On top of an inspection robot, a carrier holds instruments and a lidar. It must come off without tools. Datum: the robot's middle at the carrier's top face, y ahead.

- Four posts with M5 threads, at x = ±95, y = −100 and 90, hold it 35 mm above a deck.
- Instruments, 20 kg, take M6 screws from above at x = ±70, y = −75, 0 and 75.
- The lidar's pedestal takes M5 screws from above at x = ±46, y = 182 and 262.
- An interface box hangs underneath, with 3.4 mm holes at x = ±44, y = 60.
- Two M12 panel sockets with 19 mm heads face sideways, one on each side near the lidar.
- Someone may shove the lidar sideways with 200 N, 151 mm above the top face.
- The shell rises ahead of y = 280.
- Outdoors; 150 a year.

The shove on the lidar governs, not the 20 kg, whose feet stand between the posts. It twists with 200 × 0.151 = 30 N m, or 159 N up and down at the two post lines, 132 mm ahead of the front posts. A flat plate would flex there, so the sheet is bent down all round to a shallow pan, 216 × 396 mm.

Each 16 mm cheek with some 50 mm of the top has a section modulus of about 160 mm³. At 21 N m that is 130 MPa, against 193 for 5052-H32. It is the part's most loaded place, and to be tested.

Toward the front the cheeks deepen to 32 mm, so that the sockets' heads fit on them, and still clear the deck by 5 mm. Screws from above find clinched nuts in the 2.28 mm sheet, and the interface box hangs on flush studs. Thumb screws go through 5.5 mm holes into the posts. The rack is laser cut, bent and powder coated.

The model, in FreeCAD:

```python
"""Rack. Its top face is z = 0."""

import math
import FreeCAD as App
import Part
from FreeCAD import Vector


def sin(angle):
    return math.sin(math.radians(angle))


def cos(angle):
    return math.cos(math.radians(angle))


LEAF = 0.76
FOIL = 1.52
THIN = 2.28
PLATE = 3.04
BEND_R = {LEAF: 3.2, FOIL: 1.6, THIN: 2.5, PLATE: 4}
CLEAR = {3: 3.4, 4: 4.5, 5: 5.5, 6: 6.6, 8: 9, 10: 11}
PRESS_NUT = {4: (5.4, 7.9, 2), 5: (6.4, 8.7, 2), 6: (8.7, 11, 4), 8: (10.5, 12.7, 5.5)}  # shank, body, height
STUD_HOLE = 3
EARS = {"Converter": 42, "Distribution block": 25, "Contactor": 29, "Network switch": 36, "Router": 50, "Inertial unit": 21,
        "Fuse holder": 16, "Antenna": 31, "Lidar interface": 44, "Depth camera": 52, "Range finder": 29, "Safety relay": 62, "Brake chopper": 47}
TOP_Z = 417
PANEL_PLAY = 0.3
BRIDGE_Y = (-100, 90, 205)
POST_X = 95
POST_L = 35
RACK_X, RACK_Y, RACK_LIP, RACK_CHEEK, RACK_CHEEK_Y = 108, (-116, 280), 16, 32, 135
RACK_Z = TOP_Z + PLATE + POST_L
RACK_TOP = RACK_Z + THIN
PAYLOAD_HOLES = [(x, y) for x in (-70, 70) for y in (-75, 0, 75)]  # M6, for the payload's feet
SERVICE_AT, SERVICE_D, INTERFACE_Y = (252, RACK_TOP - 19), 12, 60
LIDAR_Y = 222
LIDAR_BASE_HOLES = [(x, y) for x in (-46, 46) for y in (-40, 40)]

XY = App.Placement()
XZ = App.Placement(Vector(0, 0, 0), App.Rotation(Vector(1, 0, 0), 90))  # normal -y
YZ = App.Placement(Vector(0, 0, 0), App.Rotation(Vector(1, 1, 1), 120))  # normal +x


def rounded(corners):
    """Face within the corners, each given as its point and its radius (0 for a sharp one)."""
    bends = []
    for (before, _), (p, r), (after, _) in zip(corners[-1:] + corners[:-1], corners, corners[1:] + corners[:1]):
        a, b = (before - p).normalize(), (after - p).normalize()
        half = math.degrees(a.getAngle(b)) / 2
        reach = r * cos(half) / sin(half)
        middle = p + (a + b).normalize() * (r / sin(half) - r) if r else p
        bends.append((p + a * reach, middle, p + b * reach, r))
    edges = []
    for (start, middle, end, r), following in zip(bends, bends[1:] + bends[:1]):
        if r:
            edges.append(Part.Arc(start, middle, end).toShape())
        edges.append(Part.LineSegment(end, following[0]).toShape())
    return Part.Face(Part.Wire(edges))


def folded(line, t, radius=None):
    """Section of a bent sheet: one face follows the line, and the metal lies to its left, inside the bends."""
    radius, line = radius or BEND_R[t], [Vector(x, y, 0) for x, y in line]
    lefts = [Vector(a.y - b.y, b.x - a.x, 0).normalize() for a, b in zip(line, line[1:])]
    pairs = list(zip(lefts[:1] + lefts, lefts + lefts[-1:]))
    other = [p + (a + b) * (t / (1 + a.dot(b))) for p, (a, b) in zip(line, pairs)]
    bends = len(line) - 2
    outer = list(zip(line, [0] + [radius + t] * bends + [0]))
    inner = list(zip(other, [0] + [radius] * bends + [0]))
    return rounded(outer + inner[::-1])


def extruded(face, plane, depth):
    """The face, drawn in XY, set on the plane and extruded to both sides of it."""
    solid = face.translated(Vector(0, 0, -depth)).extrude(Vector(0, 0, 2 * depth))
    return solid.transformed(plane.toMatrix())


def holes(d, centres, plane=XY, depth=30):
    """Tools for plain holes, to both sides of the plane."""
    return [Part.makeCylinder(d / 2, 2 * depth, Vector(x, y, -depth)).transformed(plane.toMatrix()) for x, y in centres]


def ears(unit, x=0, y=0, turn=0):
    """Where the two screws of a bought unit stand."""
    return [(x + end * EARS[unit] * cos(turn), y + end * EARS[unit] * sin(turn)) for end in (-1, 1)]


DECK_HOLES = [(x, y) for y in BRIDGE_Y for x in (-POST_X, POST_X)]
POSTS = DECK_HOLES[:4]
PEDESTAL_SCREWS = [(x, LIDAR_Y + y) for x, y in LIDAR_BASE_HOLES]

rear, front = RACK_Y
corner = BEND_R[THIN] + THIN + 0.5

rack = extruded(folded([(RACK_X, -RACK_CHEEK), (RACK_X, 0), (-RACK_X, 0), (-RACK_X, -RACK_CHEEK)], THIN), XZ, front)
side = rounded([
    (Vector(rear + corner, 1, 0), 0),
    (Vector(rear + corner, -RACK_LIP, 0), 4),
    (Vector(RACK_CHEEK_Y, -RACK_LIP, 0), 4),
    (Vector(RACK_CHEEK_Y + 20, -RACK_CHEEK, 0), 4),
    (Vector(front - corner, -RACK_CHEEK, 0), 4),
    (Vector(front - corner, 1, 0), 0),
])
rack = rack.common(extruded(side, YZ, RACK_X + 1))
lips = extruded(folded([(front, -RACK_LIP), (front, 0), (rear, 0), (rear, -RACK_LIP)], THIN), YZ, RACK_X - corner)
rack = rack.fuse(lips).removeSplitter()
rack = rack.cut(
    holes(CLEAR[5], POSTS)
    + holes(PRESS_NUT[5][0], PEDESTAL_SCREWS)
    + holes(STUD_HOLE, ears("Lidar interface", 0, INTERFACE_Y))
    + holes(PRESS_NUT[6][0], PAYLOAD_HOLES)
    + holes(SERVICE_D + PANEL_PLAY, [(SERVICE_AT[0], SERVICE_AT[1] - RACK_TOP)], YZ, 2 * RACK_X)
)

result = rack
Part.show(result)
```
